Carrier for eyes, camera, laser and range sensor behind a robot's tinted visor. Origin: ball's centre, z up, nose -y; mm.
- Visor: inside radius 45.7; tabs 1.4 square, 1.6 long, at x ±22.8, z -6.1.
- Eyes: axes 38.6° aside, 21.5° up. A 21 square mask with a 26 round lip enters from outside, its board from inside; they grip between 41.5 and 42.7 from the centre.
- Camera: 22.4° up; barrel 13.8; ears at ±9.6 seat at 39.6; foam ring 20.2 across at 43.2.
- Laser: 4 x 8, nose at y -42.7, z 4.2, aimed 3.5° down within 0.5°.
- Range sensor: board 10 x 5, front at y -43.2, z -2.4; over its 4.9 x 2.5 chip a rubber cup, 6.9 x 4.5 outside, reaches forward to the visor.
- Body: plate underside at z -5.1, edge y -31.5; posts at (±31, 3.2), tops z 25.8. The face slides in rearward.
- Cap grips at x ±24, y -12, z 25.65.
- 100,000 yearly.

All these units look forward, so one black ABS moulding, drawn forward, holds them in fixed relation. It is a 1.4 mm skin of 45.6 mm radius, 0.1 mm inside the visor, with flats where the eyes and camera sit. At the eyes the wall is 1.2 mm, which mask and board clamp between them.

The slanted openings are moulded along the draw. They are widened just enough to let the masks and barrel in square to their flats.

The laser's aim is too fine for a moulded hole. Its socket is drilled and reamed to 4.03 mm: 0.03 mm of play over 4.35 mm is 0.4 degrees. The camera's two slanted screw holes are drilled too.

A tongue 24 mm wide slides under the body's plate, and two lugs land on the posts, so two screws hold the whole face. The lugs run forward as the flanges that the cap grips. One slide from above forms their screw holes.

The model, in FreeCAD:

```python
"""Face frame."""

import math
import FreeCAD as App
import Part
from FreeCAD import Vector

BALL_R = 47.5
HEIGHT = 89.2
BALL_Z = HEIGHT - BALL_R
WALL = 1.8
ROOM_R = BALL_R - WALL
DRAFT = 0.6
LEAN = math.tan(math.radians(DRAFT))
LOWER_SEAM = ((0, -14.8), (15, -13.0), (30, -8.5), (45, -3.7), (60, 0.1), (75, 2.4), (90, 3.6), (120, 5.4), (150, 7.2), (180, 8.1))  # azimuth, elevation
UPPER_SEAM = ((0, 41.6), (15, 42.1), (30, 43.0), (45, 43.1), (60, 41.9), (75, 40.5), (90, 39.6), (120, 38.7), (150, 38.3), (180, 38.2))  # likewise
UPPER_SEAM_APEX = 24  # the upper seam's face is a flat cone about this height
SIDE_SEAM_LEAN = -1  # between visor and rear band
CAMERA_UP = 22.4
LASER_Z = 4.2
LASER_CLEAR_D = 2.2
EYE_TURN = 38.6
EYE_UP = 21.5
TAB_X = 22.8
TAB_Z = -6.1
TAB_W = 1.4
TRACK_R = 12
AXLE_Z = TRACK_R
MODULE = 0.4
PINION_TEETH = 17
TRANSFER_TEETH = 32
MESH = MODULE * (PINION_TEETH + TRANSFER_TEETH) / 2
MOTOR_Z = AXLE_Z + 2 * MESH
MOTOR_H = 10
LENS_D = 13.8
CAMERA_SEAT = 39.6
CAMERA_EAR_X = 9.6
LASER_D = 4
LASER_Y = -42.7
LASER_DIP = 3.5
LASER_SOCKET_L, LASER_DRILL_D, LASER_BORE_D, LASER_DRILLED = 4.5, 3.9, 4.03, 0.35  # its socket is reamed on its axis, and holds the aim within 0.4 degrees
RANGER_Z, RANGER_Y, RANGER_BOARD, RANGER_CHIP = -2.4, -43.2, (10, 5, 1), (4.9, 2.5, 1.5)
RANGER_BOOT_T = 1
SCREW_HOLE = 2.3
DECK_TOP = MOTOR_Z - MOTOR_H / 2
CLAMP_Z = DECK_TOP + MOTOR_H
FACE_R, FACE_T, FACE_SETBACK = ROOM_R - 0.1, 1.4, 0.2
EYE_CHEEK = 42.7
EYE_SEAT = 41.5
EYE_MASK = 21
CAMERA_FACET = 43.2
CAMERA_PILOT_D = 1.35
TONGUE_W, TONGUE_Y = 24, -27.5
FLANGE_X, FLANGE_Z, FLANGE_T, FLANGE_L = 24, 25.8, 1.4, 29
BAND_SCREWS, LUG_LEVEL_Y = [(-31, 3.2), (31, 3.2)], 2.5  # there the drafted lugs are FLANGE_T thick
HOOK_Y = 12
SIDES = (1, -1)


def toward(azimuth, elevation):
    a, e = math.radians(azimuth), math.radians(elevation)
    return Vector(math.sin(a) * math.cos(e), -math.cos(a) * math.cos(e), math.sin(e))


def facing(azimuth, elevation):
    """A plane through the ball's centre that looks outward, its x level."""
    return App.Placement(Vector(0, 0, 0), App.Rotation(toward(azimuth + 90, 0), Vector(0, 0, 0), toward(azimuth, elevation), "ZXY"))


CAMERA_PLANE = facing(0, CAMERA_UP)
EYE_PLANES = [facing(side * EYE_TURN, EYE_UP) for side in SIDES]
FRONT = App.Rotation(Vector(1, 0, 0), 90)  # its height counts forward
LASER_PLANE = App.Placement(Vector(0, LASER_Y, LASER_Z), facing(0, -LASER_DIP).Rotation)
SIDE_SEAM = facing(0, SIDE_SEAM_LEAN)


def beyond(seam, side):
    """All that lies above (1) or below (-1) a seam, whose face is a cone about a point on the ball's axis."""
    apex = Vector(0, 0, UPPER_SEAM_APEX if seam == UPPER_SEAM else 0)
    stations = [*seam, *((-a, e) for a, e in seam[-2:0:-1])]
    steps = [a % 360.0 for a, _ in stations] + [360.0]
    rings = []
    for spread, level in ((2.6, 60), (2.6, None), (0.5, None), (0.5, 12)):
        points = [apex + (toward(a, e) * BALL_R - apex) * spread for a, e in stations]
        if level:
            points = [Vector(p.x, p.y, apex.z + side * level) for p in points]
        curve = Part.BSplineCurve()
        curve.interpolate(Points=points, PeriodicFlag=True, Parameters=steps)
        rings.append(Part.Wire([curve.toShape()]))
    return Part.makeLoft(rings, True, True)


def outside_of(plane, height):
    """A block that holds all of the ball beyond a height on a plane."""
    return Part.makeBox(200, 200, 100, Vector(-100, -100, height)).transformed(plane.toMatrix())


def drafted(x0, x1, z0, z1, foot, tip):
    """A wall along y: full size at its foot, drawn in toward its tip."""
    d = (tip - foot) * LEAN
    return Part.makeWedge(x0, foot, z0, z0 + d, x0 + d, x1, tip, z1, z1 - d, x1 - d)


def oblong(w, h, corner):
    """A face about the origin with rounded corners, w and h to each side."""
    x, y = w - corner, h - corner
    centres = [(x, y), (-x, y), (-x, -y), (x, -y)]
    sides = [((x, h), (-x, h)), ((-w, y), (-w, -y)), ((-x, -h), (x, -h)), ((w, -y), (w, y))]
    edges = []
    for i, (centre, (start, end)) in enumerate(zip(centres, sides)):
        edges.append(Part.makeCircle(corner, Vector(*centre, 0), Vector(0, 0, 1), 90 * i, 90 * i + 90))
        edges.append(Part.makeLine(Vector(*start, 0), Vector(*end, 0)))
    return Part.Face(Part.Wire(edges))


def slanted_opening(plane, inside, outside, size, corner):
    """An opening that is moulded along y, and still guides what goes in square to its wall."""
    x_dir, y_dir, z_dir = [plane.Rotation.multVec(v) for v in (Vector(1, 0, 0), Vector(0, 1, 0), Vector(0, 0, 1))]
    w, h = [size / 2 + 0.1 + abs(way.y / z_dir.y) * (outside - inside) / 2 for way in (x_dir, y_dir)]
    middle = plane * App.Placement(Vector(0, 0, (inside + outside) / 2), App.Rotation())
    outline = oblong(w, h, corner).transformed(middle.toMatrix())
    return outline.translated(Vector(0, -3, 0)).extrude(Vector(0, 6, 0))


def faceted_ball(r, eye, camera):
    """A ball with flats for the eyes and the camera, at these distances from its centre."""
    ball = Part.makeSphere(r)
    for plane in EYE_PLANES:
        ball = ball.cut(outside_of(plane, eye))
    return ball.cut(outside_of(CAMERA_PLANE, camera))


def camera_pad(x):
    rings = []
    for ahead, w in ((0, 2.2), (3, 2.25)):
        corners = [(x - w, -w), (x + w, -w), (x + w, w + 1.1), (x - w, w + 1.1), (x - w, -w)]
        rings.append(Part.makePolygon([CAMERA_PLANE.multVec(Vector(u, v, CAMERA_SEAT)) - Vector(0, ahead, 0) for u, v in corners]))
    return Part.makeLoft(rings, True)


def laser_bore():
    """Drilled and reamed from behind; the laser's nose stops where the reamer ends."""
    r, drill, start, step = LASER_BORE_D / 2, LASER_DRILL_D / 2, -LASER_SOCKET_L - 0.5, LASER_DRILLED - 0.5
    bore = Part.makeCylinder(r, step - start, Vector(0, 0, start)).fuse([
        Part.makeCylinder(drill, LASER_DRILLED - step, Vector(0, 0, step)),
        Part.makeCone(drill, 0, drill / math.tan(math.radians(59)), Vector(0, 0, LASER_DRILLED)),
    ])
    return bore.transformed(LASER_PLANE.toMatrix())


tongue, mouth = CLAMP_Z - BALL_Z, LASER_Z + 0.1

# The band between the two seams, before the seam at the sides
face = Part.makeSphere(FACE_R + 2).cut(faceted_ball(FACE_R - FACE_T, EYE_SEAT, CAMERA_FACET - FACE_T))
face = face.common(outside_of(SIDE_SEAM, FACE_SETBACK))
face = face.cut(beyond(LOWER_SEAM, -1))
face = face.cut(beyond(UPPER_SEAM, 1))

# Flanges for the cap's hooks, which run on as lugs to the posts
for s, (x, y) in zip((-1, 1), BAND_SCREWS):
    more = (FLANGE_L + LUG_LEVEL_Y) * LEAN
    x0, x1 = sorted((s * (FLANGE_X - (FLANGE_L - HOOK_Y) * LEAN), s * 39))
    flange = drafted(x0, x1, FLANGE_Z - more, FLANGE_Z + FLANGE_T + more, -FLANGE_L, -0.8)
    more = (1 + LUG_LEVEL_Y) * LEAN
    lug = drafted(x - 3, x + 3, FLANGE_Z - more, FLANGE_Z + FLANGE_T + more, -1, y + 3)
    flange = flange.fuse(lug).removeSplitter()
    face = face.fuse(flange.cut(Part.makeCylinder(SCREW_HOLE / 2, 3, Vector(x, y, FLANGE_Z - 1))))

# A tongue with a lead-in, which slides under the body's plate
plate = drafted(-TONGUE_W / 2, TONGUE_W / 2, tongue - 1.5, tongue + 0.1, -FACE_R, TONGUE_Y)
corners = [(TONGUE_Y, tongue - 0.5), (TONGUE_Y, tongue + 0.1), (TONGUE_Y - 1.8, tongue + 0.1), (TONGUE_Y, tongue - 0.5)]
lead_in = Part.Face(Part.makePolygon([Vector(-TONGUE_W / 2, y, z) for y, z in corners])).extrude(Vector(TONGUE_W, 0, 0))
face = face.fuse(plate.cut(lead_in))

# Pads for the camera's ears, the laser's socket and the range sensor's seat
for s in SIDES:
    face = face.fuse(camera_pad(s * CAMERA_EAR_X))
socket_r, socket_l = (LASER_D + 2.8) / 2, FACE_R + LASER_Y + LASER_SOCKET_L
face = face.fuse(Part.makeCone(socket_r, socket_r - socket_l * LEAN, socket_l, Vector(0, -FACE_R, mouth), Vector(0, 1, 0)))
face = face.fuse(Part.makeBox(RANGER_BOARD[0] + 1, FACE_R + RANGER_Y, 6.7, Vector(-RANGER_BOARD[0] / 2 - 0.5, -FACE_R, RANGER_Z - 3.2)))
face = face.common(faceted_ball(FACE_R, EYE_CHEEK, CAMERA_FACET))

face = face.cut(Part.makeCylinder(LASER_CLEAR_D / 2, BALL_R + LASER_Y + 1, Vector(0, LASER_Y + 1, LASER_Z), Vector(0, -1, 0)))
grow = RANGER_BOOT_T + 0.1
ranger = oblong(RANGER_CHIP[0] / 2 + grow, RANGER_CHIP[1] / 2 + grow, grow)
ranger = ranger.transformed(App.Placement(Vector(0, RANGER_Y, RANGER_Z), FRONT).toMatrix())
face = face.cut(ranger.extrude(Vector(0, -BALL_R - RANGER_Y, 0)))
grow = 0.15
w, h = TAB_W + 2 * grow, TAB_W + 6 * grow
for s in SIDES:
    face = face.cut(Part.makeBox(w, BALL_R - 35, h, Vector(s * TAB_X - w / 2, -BALL_R, TAB_Z - 2 * grow - h / 2)))

# Openings for the eye masks and the lens; the camera's pilot holes and the laser's bore
for plane in EYE_PLANES:
    face = face.cut(slanted_opening(plane, EYE_SEAT, EYE_CHEEK, EYE_MASK, 1))
face = face.cut(slanted_opening(CAMERA_PLANE, CAMERA_FACET - FACE_T, CAMERA_FACET, LENS_D, LENS_D / 2))
for s in SIDES:
    pilot = Part.makeCylinder(CAMERA_PILOT_D / 2, FACE_R - CAMERA_SEAT, Vector(s * CAMERA_EAR_X, 0, CAMERA_SEAT))
    face = face.cut(pilot.transformed(CAMERA_PLANE.toMatrix()))
face = face.cut(laser_bore())

result = face
Part.show(result)
```
